This is a front arm of a toy monkey that walks along a cord. Take the crank pin's axis and the arm's inner face as datum; levels run outward.

- Crank pin at 0: 3.8 mm shank with barbs, room for a 4 mm thickness with 0.1 mm play at each side.
- Hook, 21 mm above: pushed in from the inner face by a fluted peg 4.09 mm across and 4.2 mm long. A key 1.06 mm wide and 1.8 mm deep reaches 3.4 mm below the peg's axis. The hook must not turn.
- Rocker pin, 24.5 mm below: fluted end 4.09 mm across, 3.4 mm long, pressed in from outside; its collar bears at level 4.
- For rebuilding: a free 4 mm hole 7 mm below the hook's, and a free peg for 4 mm holes pointing toward the tail.
- Worst load: a child holds the hook, 42.5 mm above the crank pin, while the pin pushes sideways with 14 N.
- 100,000 a year, pressed together by hand.

The held hook bends the arm most at the crank pin: 14 × 24.5 × 42.5/67 = 218 N mm. The 6.2 mm boss round that hole, 4 mm thick, has a section modulus of about 19 mm³, so the boss alone would see 12 MPa. ABS takes that, and injection moulding forms every seat in one shot.

The bar is 4 mm thick and hollow from outside, with a 1.9 mm floor and a 1.1 mm rim, so the bar itself has no thick section to sink. It is 6.6 mm wide at its ends and bulges toward the head beside the crank pin, where bending peaks.

The crank hole has a sharp outer edge for the barbs. The top boss stands 1 mm higher than the rim, so the hook's peg ends inside it. The keyway is 2.4 mm deep, more than the floor's thickness, so a short rib between the two upper bosses closes its end.

The free peg is 3.8 mm across and lies in the mould's parting plane, so it needs no slide. It is solid, twice as thick as the floor, and will sink a little; it has 0.2 mm of play in a 4 mm hole anyway, so that does no harm.

The model, in CadQuery:

```python
"""Far front arm."""

from math import acos, atan2, cos, degrees, hypot, radians, sin
import cadquery as cq


def polar(length, angle, start=(0, 0)):
    return start[0] + length * cos(radians(angle)), start[1] + length * sin(radians(angle))


def bearing(a, b):
    return degrees(atan2(b[1] - a[1], b[0] - a[0]))


def apart(a, b):
    return hypot(b[0] - a[0], b[1] - a[1])


PITCH = 7
HOLE = 4
SHANK = 3.8
BAR = 4
BAR_R = 3.3
BOSS = 6.2
RIB = 1.1
DRAFT = 1
LEAD = 0.3
EDGE = 0.35
ORIGIN = (0, 0)
ARM_UP = 21
ARM_DOWN = 24.5
ARM_FLOOR = 1.9
FRONT_ARM = [(-BAR_R, 11), (-5.9, 4), (-6.2, -8), (-5.6, -18)]
FRONT_ARM_HOLES = [(0, ARM_UP), (0, ARM_UP - PITCH), (0, 0), (0, -ARM_DOWN)]
FRONT_ARM_PEG, FRONT_ARM_CROWN = -20.5, 1
KEY = 1.1
KEY_REACH = 3.6
KEYWAY = 2.4


def belt():
    """The outline round the corners and the two end circles, counter-clockwise."""
    foot, last = (0, -ARM_DOWN), FRONT_ARM[-1]
    out = bearing(last, foot) - degrees(acos(-BAR_R / apart(last, foot)))
    outline = (
        cq.Workplane("XY")
        .moveTo(BAR_R, -ARM_DOWN)
        .lineTo(BAR_R, ARM_UP)
        .threePointArc((0, ARM_UP + BAR_R), (-BAR_R, ARM_UP))
    )
    for corner in FRONT_ARM:
        outline = outline.lineTo(*corner)
    return (
        outline.lineTo(*polar(BAR_R, out, foot))
        .threePointArc(polar(BAR_R, out / 2, foot), (BAR_R, -ARM_DOWN))
        .close()
    )


def hole(at, top, through=True):
    """A hole with a lead-in at each open end."""
    r = HOLE / 2
    far = [(r, top - LEAD), (r + LEAD / 2, top)] if through else [(r, top)]
    return (
        cq.Workplane("XZ", origin=(*at, 0))
        .polyline([(0, 0), (r + LEAD / 2, 0), (r, LEAD), *far, (0, top)])
        .close()
        .revolve(360, (0, 0, 0), (0, 1, 0))
    )


def snap_hole(at, top):
    """A hole with a sharp far edge, for barbs to catch on."""
    return hole(at, top, through=False)


# A plate that is parted at half its thickness
arm = (
    belt()
    .extrude(BAR / 2, taper=DRAFT)
    .faces(">Z")
    .edges()
    .fillet(EDGE)
    .mirror("XY", union=True)
    .translate((0, 0, BAR / 2))
)

pocket = (
    belt()
    .offset2D(-RIB, "intersection")
    .extrude(BAR - ARM_FLOOR, taper=DRAFT)
    .mirror("XY")
    .translate((0, 0, BAR))
)
arm = arm.cut(pocket)

for at in FRONT_ARM_HOLES:
    top = BAR + FRONT_ARM_CROWN * (at[1] == ARM_UP)
    boss = (
        cq.Workplane("XY", origin=(*at, ARM_FLOOR))
        .circle(BOSS / 2)
        .extrude(top - ARM_FLOOR, taper=DRAFT)
    )
    arm = arm.union(boss).cut((snap_hole if at == ORIGIN else hole)(at, top))

web = (
    cq.Workplane("XY", origin=(0, ARM_UP - PITCH / 2, ARM_FLOOR))
    .rect(3.2, 1.8)
    .extrude(BAR - 0.6 - ARM_FLOOR)
)
arm = arm.union(web)

# The top hole's keyway
keyway = (
    cq.Workplane("XY", origin=(0, ARM_UP - KEY_REACH / 2, 0))
    .rect(KEY, KEY_REACH)
    .extrude(KEYWAY)
)
arm = arm.cut(keyway)

peg = (
    cq.Workplane("YZ", origin=(BAR_R - 0.8, FRONT_ARM_PEG, BAR / 2))
    .circle(SHANK / 2)
    .extrude(BAR + 0.8)
    .faces(">X")
    .edges()
    .chamfer(0.4)
)
arm = arm.union(peg)

result = arm.mirror("YZ")
```
